A small camera looks out through a hole in its plastic front. This part closes the hole, so that dust and fingertips cannot reach the lens.

- Pocket behind the hole: round, 7.2 mm across, with a flat floor. The hole in the floor is 3.0 mm across.
- Lens: its front face lies 0.6 mm behind the pocket's floor and must not be touched.
- Fitted from behind, before the camera, and stuck to the floor. No adhesive may come into view.
- Clear and flat over the hole; it must not shatter if poked.
- Indoor use.
- 100,000 a year, at a very low price.

Only 0.6 mm is free in front of the lens, so the window is 0.5 mm thick and leaves 0.1 mm for the adhesive and the air together. The adhesive must therefore be thin, and it must not creep into the hole as a liquid would: a ring of double-sided tape 0.03 mm thick, 7 mm across with a 5 mm hole, leaves 0.07 mm of air. A tape 0.1 mm thick would leave none.

Glass this thin could crack when poked through the hole. Clear polycarbonate film bends instead, and it comes with good surfaces on both sides, so a disc cut from the sheet needs no polishing or mould.

The disc is 7.0 mm across. It nearly fills the pocket and centres itself with 0.1 mm of play all round. A ring 2 mm wide is left round the 3 mm hole, enough to keep the adhesive well back from the view. Both faces are alike, so it can go in either way up.

CAD program (CadQuery, mm):

```python
"""Lens window."""

import cadquery as cq

WINDOW_D = 7.0
WINDOW_T = 0.5

result = cq.Workplane("XY").circle(WINDOW_D / 2).extrude(WINDOW_T)
```
